At the nose of a robotic mower, something has to keep shoes away from the blade yet let standing grass pass. The blade's tips come to 321 mm ahead of the drive axle. The part hangs from the chassis's flat underside, 130 mm above the lawn, by 4.2 mm screws: two on the centre line, 380 and 425 mm ahead, and others at ±36.5 mm (424 ahead) and ±73 mm (420 ahead). Caster wheels, 106 mm in diameter and so no higher than that above the lawn, swing within 86 mm of points at ±173 mm, 372 ahead. Low kerbs slip under the bumper and stop the mower here, so a single tip may have to take 180 N, the drive's rated push. Make 8,000 a year, for outdoor use.

I put the face 436 mm ahead, 115 mm in front of the blade's tips, and bow it forward. Six teeth at 36.5 mm pitch leave gaps about 27 mm wide for the grass and end 47 mm above the lawn.

A kerb's push on one tip decides the depth. Each tooth has a gusset behind it, 11 mm deep at the tip, 26 mm at the top of the gaps and 55 mm at the flange. The outer two have only 65 percent of the upper depths, to stay clear of the casters. There 180 N x 30 mm gives about 40 MPa in the gusset alone, roughly half the short-term strength of glass-filled polypropylene.

Injection moulding forms wall, gussets and the 4 mm screw flange together. The flanks lean by 4 degrees where the mould's halves shut.

The model, in build123d:

```python
"""Comb. Deep gussets carry a knock on the teeth to the screws behind the face, and to the chassis's floor."""

import math
from build123d import *

WALL_R = 1.5
SHUT_OFF = 4


def both_sides(half):
    """A closed plan from the corners of its +x half."""
    return half + [(-x, y, r) for x, y, r in reversed(half) if x]


def box_plan(x0, x1, y0, y1, r=0):
    return [(x0, y0, r), (x1, y0, r), (x1, y1, r), (x0, y1, r)]


def pairs(*places):
    """Each place and its mirror image."""
    return [(side * x, y) for x, y in places for side in (1, -1)]


FLOOR_Z = 130
COMB_SCREWS = [(0, -425), (0, -380), *pairs((36.5, -424), (73, -420))]
ARCH_W = 27
ARCH_Z = 77
COMB_Y, COMB_R, COMB_X, COMB_Z, COMB_PITCH, TOOTH_W = -436, 560, 108, 47, 36.5, 9.5
COMB_FLANK = (78, 96)  # heights between which its sides flare out
COMB_FLANGE, COMB_FLANGE_T = both_sides([(110, -450, 0), (110, -404, 0), (70, -370, 0)]), 4
COMB_GUSSET, COMB_SEAM = (11, 26, 55), (1.2, 0.6)  # a gusset's depth at the tip of its tooth, at its root and at the flange
ALONG_X, FORWARD = Plane.YZ, Plane.XZ  # heights on FORWARD are -y


def moved_in(corners, inset):
    """The corners of a plan whose sides have moved in by inset, with their radii."""
    points = [Vector(c[0], c[1]) for c in corners]
    sense = math.copysign(1, sum(a.cross(b).Z for a, b in zip(points, points[1:] + points[:1])))
    out = []
    for k, corner in enumerate(corners):
        a, b = (points[k] - points[k - 1]).normalized(), (points[(k + 1) % len(points)] - points[k]).normalized()
        point = points[k] + Vector(-a.Y - b.Y, a.X + b.X) * (sense * inset / (1 + a.dot(b)))
        radius = corner[2] if len(corner) > 2 else 0
        out.append((point.X, point.Y, radius and max(radius - inset * sense * math.copysign(1, a.cross(b).Z), 0.3)))
    return out


def outline(corners, inset=0.0):
    """A face from corners (x, y, radius)."""
    corners = moved_in(corners, inset)
    points, turns = [Vector(x, y) for x, y, _ in corners], []
    for k, (_, _, radius) in enumerate(corners):
        here = points[k]
        a, b = (points[k - 1] - here).normalized(), (points[(k + 1) % len(points)] - here).normalized()
        half = math.radians(a.get_angle(b)) / 2
        reach = radius / math.tan(half)
        turns.append((here + a * reach, here + (a + b).normalized() * (radius / math.sin(half) - radius), here + b * reach) if radius else (here,))
    edges = []
    for turn, following in zip(turns, turns[1:] + turns[:1]):
        edges += [Edge.make_three_point_arc(*turn)] if len(turn) == 3 else []
        edges.append(Edge.make_line(turn[-1], following[0]))
    return Face(Wire(edges))


def lean(height, draft):
    return abs(height) * math.tan(math.radians(draft))


def prism(corners, z0, z1, draft=0.5, inset=0.0, plane=Plane.XY):
    """A drafted extrusion: the plan lies at z0, and its sides lean in toward z1."""
    ends = [(z0, inset), (z1, inset + lean(z1 - z0, draft))]
    return Solid.make_loft([plane.offset(z) * outline(corners, d).outer_wire() for z, d in ends], ruled=True)


def peg(at, d, z0, z1, draft=0.5, plane=Plane.XY):
    """A round boss or hole of diameter d at z0, narrowing toward z1."""
    base = Plane(origin=plane.from_local_coords((*at, z0)), x_dir=plane.x_dir, z_dir=plane.z_dir * math.copysign(1, z1 - z0))
    if not draft:
        return Solid.make_cylinder(d / 2, abs(z1 - z0), base)
    return Solid.make_cone(d / 2, d / 2 - lean(z1 - z0, draft), abs(z1 - z0), base)


def rib(a, b, z0, z1, thickness=2.4):
    """A drafted rib from a to b, as thick as given at z0."""
    a, b = Vector(*a), Vector(*b)
    side = (b - a).normalized().cross(Vector(0, 0, thickness / 2))
    return prism([(p.X, p.Y) for p in (a + side, b + side, b - side, a - side)], z0, z1)


def one(shape):
    return shape.solids()[0]


def inside_corners(shape, x=(0, 700), y=(-700, 700), z=(-700, 700), sense=1):
    """The sharp inside corners that lie within these spans; x counts to both sides."""
    sides, corners = {}, []
    for face in shape.faces():
        for edge in face.edges():
            sides.setdefault(edge, []).append(face)
    for edge, faces in sides.items():
        if len(faces) == 2 and all(low - 0.01 < v < high + 0.01 for p in (edge @ 0, edge @ 0.5, edge @ 1) for v, (low, high) in ((abs(p.X), x), (p.Y, y), (p.Z, z))):
            a, b = (face.normal_at(edge @ 0.5) for face in faces)
            corners += [edge] * (sense * a.cross(edge % 0.5).dot(b) > 0.5)
    return corners


def arch(middle, foot):
    """The gap between two teeth of a comb."""
    return [(middle - ARCH_W / 2 - 0.3, foot - 1, 0), (middle + ARCH_W / 2 + 0.3, foot - 1, 0), (middle + ARCH_W / 2 - 1, ARCH_Z, ARCH_W / 2 - 1.5), (middle - ARCH_W / 2 + 1, ARCH_Z, ARCH_W / 2 - 1.5)]


def gusset(x, corners, top, foot, thickness=3.4):
    """A drafted rib along the mower's length, cut to corners (y, z)."""
    ys = [corner[0] for corner in corners]
    return one(rib((x, min(ys) - 1), (x, max(ys) + 1), top, foot, thickness) & prism(corners, x - 5, x + 5, 0, 0, ALONG_X))


def comb_body(inset):
    """All that lies behind the comb's face and under its top."""
    return peg((0, COMB_Y + COMB_R), 2 * (COMB_R - inset), COMB_Z, FLOOR_Z - COMB_FLANGE_T * bool(inset), 1).rotate(Axis((0, COMB_Y + COMB_R, 0), (0, 0, 1)), 90)


def comb_gaps(reach=445):
    return [prism(arch(k * COMB_PITCH, COMB_Z), 410, reach, 0, 0, FORWARD) for k in range(-2, 3)]


def comb_face():
    edge = 2.5 * COMB_PITCH + TOOTH_W / 2
    waist, shoulder = COMB_FLANK
    return both_sides([(edge, COMB_Z, 2), (edge + lean(waist - COMB_Z, SHUT_OFF), waist, 30), (COMB_X - lean(FLOOR_Z - shoulder, SHUT_OFF), shoulder, 10), (COMB_X, FLOOR_Z, 0)])


tip, root, top = COMB_GUSSET
with BuildPart() as comb:
    add(comb_body(0))
    add(prism(box_plan(-COMB_X - 12, COMB_X + 12, -450, -360), COMB_Z, FLOOR_Z, 0), mode=Mode.INTERSECT)
    add(comb_body(3.5), mode=Mode.SUBTRACT)
    for x in [(k + 0.5) * COMB_PITCH for k in range(-3, 3)]:
        face = COMB_Y + COMB_R - math.sqrt(COMB_R**2 - x**2)
        # the outer ones stay clear of the casters' swing
        share = 0.65 if abs(x) > 2 * COMB_PITCH else 1
        side = [(face + 2.5, FLOOR_Z - 1), (face + 2.5, COMB_Z), (face + tip, COMB_Z), (face + root * share, ARCH_Z), (face + top * share, FLOOR_Z - 1)]
        add(gusset(x, side, FLOOR_Z - 1, COMB_Z, 4))
    fillet(inside_corners(comb.part), WALL_R)
    add(prism(comb_face(), 360, 450, 0, 0, FORWARD), mode=Mode.INTERSECT)
    add(prism(COMB_FLANGE, FLOOR_Z, COMB_Z - 1, 0.5), mode=Mode.INTERSECT)
    seam = one(prism(box_plan(-COMB_SEAM[0] / 2, COMB_SEAM[0] / 2, COMB_Y - 1, COMB_Y + 5), COMB_Z, FLOOR_Z, 0) - Pos(0, COMB_SEAM[1]) * comb_body(0))
    add([seam, *comb_gaps(), *(peg(at, 4.6, FLOOR_Z, FLOOR_Z - COMB_FLANGE_T, 0) for at in COMB_SCREWS)], mode=Mode.SUBTRACT)

result = comb.part
```
